- Holds a safety laser scanner outside the corner of a driverless cart, so that it looks along both faces.
- Datum: the cart's vertical corner at floor level. "Along" runs from the corner along the side face, "out" is away from that face.
- Scanner axis: 12 beyond the end face (along -12) and 69 out. Its body is 108 square, turned 45°, with its rear corner reaching to 3 mm out. Two M6 threads in its base lie 60 apart, at (along, out) 9, 90 and -33, 48.
- Scan plane: about 100 above the scanner's base, at most 150 above the floor.
- Corner post: flat steel with M6 threads at (along, height) 125, 50; 125, 80; 50, 65. A cable leaves it through a 14 mm hole at 75, 75.
- Load: someone steps on it, 800 N at the scanner's axis.
- Ground clearance: at least 20.
- Quantity: 20 a year.

The scanner has to sit low, so its shelf goes near the floor. With the underside at 25 and 6 mm sheet, the scan plane comes to about 131. The scanner's screws come from below and have button heads 3.3 high, which leaves 21.7 to the floor; cap heads, 6 high, would leave only 19.

One bend in laser-cut S235 gives both the shelf and an upright leg, which is screwed flat to the post. The leg is 120 wide and reaches up to 105, enough for the three screws and the cable hole, and stays below the scan plane. A foot on the scanner bends the sheet at the fold: 800 N × 63 mm over a modulus of 720 mm³ is 70 MPa, and the load's sideways offset adds about 51 MPa of shear.

The leg starts 20 from the corner. If it ran on past the corner, the scanner's rear corner would hit it, since that comes within 3 mm of the side face and the leg is 6 thick. The shelf carries on alone there, to 57 beyond the end face and 109 out. Its outer edge slants back to the leg, which removes a corner that could catch. The two corners beyond the end face, at (along, out) -57, 20 and -57, 109, are rounded to a radius of 20. Left square, they could catch or cut a foot, and the outer one would stand 6 mm past the scanner's front at shoe height; rounded, it ends 2 mm behind that front.

CAD program (CadQuery, mm):

```python
"""Outrigger."""

import cadquery as cq

CLEAR = {3: 3.4, 4: 4.5, 5: 5.5, 6: 6.6, 8: 9, 10: 11, 12: 13.5, 16: 17.5}
CORNER_R = 20
SKIRT_Z = 25
POST_T = 6
POST_WAY = (-75, 75)  # scanner cable
SCANNER_SCREWS = [(-30, 0), (30, 0)]
OUTRIGGER_AT, OUTRIGGER_TOP = (-12, -69), 105  # from the corner: the scanner stands outside both faces and looks along both
OUTRIGGER_SCREWS = [(-125, 50), (-125, 80), (-50, 65)]


def make_outrigger():
    x, y = OUTRIGGER_AT
    bend = 2 * POST_T  # outer radius; the inner one is POST_T
    sheet = (
        cq.Workplane("YZ", origin=(x - 45, 0, 0))
        .moveTo(y - 40, SKIRT_Z)
        .lineTo(-bend, SKIRT_Z)
        .tangentArcPoint((0, SKIRT_Z + bend), relative=False)
        .lineTo(0, OUTRIGGER_TOP)
        .lineTo(-POST_T, OUTRIGGER_TOP)
        .lineTo(-POST_T, SKIRT_Z + bend)
        .tangentArcPoint((-bend, SKIRT_Z + POST_T), relative=False)
        .lineTo(y - 40, SKIRT_Z + POST_T)
        .close()
        .extrude(220)
    )
    outline = (
        cq.Workplane("XY")
        .polyline([(140, 1), (20, 1), (20, -20), (x - 45, -20), (x - 45, y - 40), (x + 45, y - 40), (140, -20)])
        .close()
        .extrude(OUTRIGGER_TOP)
        .edges("|Z and <X")
        .fillet(CORNER_R)  # beyond the end face, at shoe height
    )
    return (
        sheet.intersect(outline)
        .copyWorkplane(cq.Workplane("XZ"))
        .pushPoints([(-u, z) for u, z in OUTRIGGER_SCREWS])
        .circle(CLEAR[6] / 2)
        .cutBlind(POST_T)
        .copyWorkplane(cq.Workplane("XZ"))
        .pushPoints([(-POST_WAY[0], POST_WAY[1])])
        .circle(14 / 2)
        .cutBlind(POST_T)
        .copyWorkplane(cq.Workplane("XY", origin=(x, y, SKIRT_Z)))
        .polarArray(SCANNER_SCREWS[1][0], -45, 360, 2)
        .circle(CLEAR[6] / 2)
        .cutBlind(POST_T)
    )


result = make_outrigger()
```
